Job: insulate the winding from the core in one slot of a motor's stator. The motor runs on a 325 V link, and its winding reaches 130 C.

Measured from the motor's axis along the slot's centre line, the slot's half width is 1.3 mm at 25.0, 3.7 at 25.9 and 6.7 at 37.0. From there its back runs to a shallow point at 38.8. Corners are rounded to 0.65 mm. The core is 57.4 mm long.

A needle lays 0.75 mm wire through the slot's mouth, so the mouth must stay open by 2.2 mm. At each end of the core lies a plastic ring 2.4 mm thick, with openings 0.1 mm larger all round than the slot's outline and 6.4 mm wide at the mouth. The wire crosses each tooth on the ring's saddle, 3.2 mm above the core, and the ring's cheeks keep it 0.4 mm outward of the tooth shoes. After winding, a plastic separator closes the slot, its head on the liner's lips. Allow at least 2.5 mm of surface path from wire to core. The winding is varnished afterwards.

We use 96,000 a year.

The section is the same all along the slot, so I extrude it and cut it to length. PPSU stays stiff at 130 C.

The wall is 0.5 mm. It follows the slot with at least 0.02 mm of play on each side, so little winding room is lost. An extruder holds about ±0.1 mm across such a section. Centred on this size, that could make a liner 0.06 mm wider than the slot, and it wouldn't slide in from the end. So the drawing gives the outside +0/−0.2 mm, which leaves 0.02 to 0.12 mm of play a side, and the gap between the lips 2.2 to 2.4 mm. It covers both flanks and the back, and its lips lie on the undersides of the tooth shoes. They stop at the mouth and leave the needle its 2.2 mm.

The length is 62.0 mm, which is 2.3 mm past the core at each end. From a wire over the liner's 0.5 mm edge and down its outside to the steel is then 2.8 mm. At the mouth the path from the nearest wire is 0.1 mm of flank, 2.3 mm of lip and the 0.5 mm edge, 2.9 mm in all. With the narrowest outside and the widest gap the lip is 0.2 mm shorter, which still leaves 2.7 mm. The ends also stay 0.1 mm below the top of the rings' 2.4 mm openings, which support the flanks while the wire is pulled round. The lips stand free there, but the wire does not bear on them. Outside corners are R0.75 and inside ones R0.25, so the wall stays even round the bends.

The part in build123d (millimetres):

```python
"""Slot liner."""

import math
from build123d import *

SLOTS = 12
SHEET = 0.35
SHEETS = 164
STACK = SHEET * SHEETS
TOOTH = 6.3
SLOT_MOUTH = 2.6
SLOT_CORNER = 0.75
SHOE_TIP, SHOE_ROOT, SLOT_BACK = 24.5, 26, 37.5  # along the tooth
LINER_T, LINER_PLAY, LINER_OVER = 0.5, 0.02, 2.3  # 2.8 of creepage from wire to stack
LINER_L = STACK + 2 * LINER_OVER


def slot_corners():
    """One slot, centred on +x: shoe tip, shoe root and back corner of each flank, and the kink of its back."""
    half = 180 / SLOTS
    tip = SHOE_TIP * math.tan(math.radians(half)) - SLOT_MOUTH / 2 / math.cos(math.radians(half))
    flank = [Vector(u, v).rotate(Axis.Z, -half) for u, v in ((SHOE_TIP, tip), (SHOE_ROOT, TOOTH / 2), (SLOT_BACK, TOOTH / 2))]
    return [(p.X, p.Y) for p in flank] + [(SLOT_BACK / math.cos(math.radians(half)), 0)] + [(p.X, -p.Y) for p in reversed(flank)]


def liner_line(inset):
    """The slot's wall, moved in by the inset: the corners of the liner's section."""
    corners = [Vector(p) for p in slot_corners()]
    normals = [(b - a).normalized().rotate(Axis.Z, 90) for a, b in zip(corners, corners[1:])]
    mitres = [normals[0], *((a + b) / (1 + a.dot(b)) for a, b in zip(normals, normals[1:])), normals[-1]]
    return [p + m * inset for p, m in zip(corners, mitres)]


# Limits on the drawing: outside +0/-0.2, gap between the lips 2.2 to 2.4
with BuildPart() as liner:
    with BuildSketch():
        with BuildLine():
            outer = FilletPolyline(*liner_line(LINER_PLAY), radius=SLOT_CORNER)
            inner = FilletPolyline(*liner_line(LINER_PLAY + LINER_T), radius=SLOT_CORNER - LINER_T)
            Line(outer @ 0, inner @ 0)
            Line(outer @ 1, inner @ 1)
        make_face()
    extrude(amount=LINER_L, dir=(0, 0, 1))

result = liner.part
```
